Two screws lock a machine vise to its round iron base. Each pulls on a loose nut that travels in a circular T-slot. Design the nut. Heights are from the slot's floor.

- Slot: centreline radius 95.5 mm. Room below the lips 33 mm wide and 16 mm high; mouth 17.5 mm wide, from 16 mm up to the vise's seat at 30 mm.
- The nut goes in through a round hole of 46.5 mm in the floor, centred on the slot. A screw plug then shuts the hole level with the floor.
- Screw: M12 from above, 35 kN. Its tip should end 10 to 14 mm above the floor, but longer screws will be fitted by mistake and must not force the lips.
- Pressure on the grey-iron lips at most 120 MPa.
- It must follow the vise through full turns, and never spin with the screw or touch the vise.
- Coolant and chips.
- 2,000 a year.

Pressure on the lips decides the shape. A straight stock nut with a 25 mm square head would bear on 188 mm2, or 187 MPa. Curving the flanks to the slot allows a head 28 mm wide and 45 mm long, which overlaps each lip by 5.25 mm. That is about 400 mm2 and 87 MPa. The round ends lie on a 45 mm circle, so the nut passes the 46.5 mm hole.

The neck is 16.5 mm wide, with 0.5 mm of play on each side. The nut is 20 mm high, so the neck is still 4 mm up in the mouth when the nut rests on the floor, and it cannot spin. Pulled up against the lips, its top stays 4 mm below the vise.

The M12 thread stops 1 mm short of the underside. A long screw binds there before it can push on the floor.

C45 is milled from flat bar, toughened for the thread and blackened against rust. Top and bottom edges have 1 mm chamfers.

CAD program (FreeCAD, mm):

```python
"""Slot nut."""

import math

import FreeCAD as App
import Part
from FreeCAD import Vector

SLOT_R = 95.5
MOUTH_W = 17.5
NUT_HEAD_W, NUT_HEAD_H, NUT_NECK_W, NUT_H = 28, 10, MOUTH_W - 1, 20  # head and height of DIN 508 size 18
NUT_HEAD_L, NUT_NECK_L = 45, 40  # the circles of the round ends, which pass the round hole in the slot's floor
NUT_CORNER_R, NUT_CHAMFER = 3, 1
NUT_THREAD = 12
NUT_CORE_D = 10.2
NUT_THREAD_L = 19  # the thread stops short, so that a long screw cannot jack the nut off the floor and break the lips
UP = Vector(0, 0, 1)


def corner(slot_r, end_r, side):
    """The rounded corner at +y, as three points from the slot's arc to the round end.

    side is 1 at the slot's outer arc and -1 at its inner arc.
    """
    slot_centre = Vector(-SLOT_R, 0, 0)
    a, b = slot_r - side * NUT_CORNER_R, end_r - NUT_CORNER_R
    x = (a**2 - b**2 - SLOT_R**2) / (2 * SLOT_R)
    centre = Vector(x, math.sqrt(b**2 - x**2), 0)
    on_slot = slot_centre + (centre - slot_centre) * (slot_r / a)
    on_end = centre * (end_r / b)
    outward = on_slot + on_end - centre * 2
    middle = centre + outward * (NUT_CORNER_R / outward.Length)
    return on_slot, middle, on_end


def nut_outline(length, width):
    """A stretch of the circular slot, with round ends."""
    end_r = length / 2
    outer = corner(SLOT_R + width / 2, end_r, 1)
    inner = corner(SLOT_R - width / 2, end_r, -1)
    outer_low = [Vector(p.x, -p.y, 0) for p in outer]
    inner_low = [Vector(p.x, -p.y, 0) for p in inner]
    arcs = [
        (outer_low[0], Vector(width / 2, 0, 0), outer[0]),
        outer,
        (outer[2], Vector(0, end_r, 0), inner[2]),
        inner[::-1],
        (inner[0], Vector(-width / 2, 0, 0), inner_low[0]),
        inner_low,
        (inner_low[2], Vector(0, -end_r, 0), outer_low[2]),
        outer_low[::-1],
    ]
    return Part.Face(Part.Wire([Part.Arc(*points).toShape() for points in arcs]))


head, neck = nut_outline(NUT_HEAD_L, NUT_HEAD_W), nut_outline(NUT_NECK_L, NUT_NECK_W)
nut = head.extrude(UP * NUT_HEAD_H).fuse(neck.extrude(UP * NUT_H)).removeSplitter()
for z in (0, NUT_H):
    rim = [e for e in nut.Edges if abs(e.CenterOfMass.z - z) < 1e-4]
    nut = nut.makeChamfer(NUT_CHAMFER, rim)

core = Part.makeCylinder(NUT_CORE_D / 2, NUT_H + 2, Vector(0, 0, -1))
thread = Part.makeCylinder(NUT_THREAD / 2, NUT_THREAD_L + 1, Vector(0, 0, NUT_H - NUT_THREAD_L))
nut = nut.cut(core).cut(thread)

result = nut
Part.show(result)
```
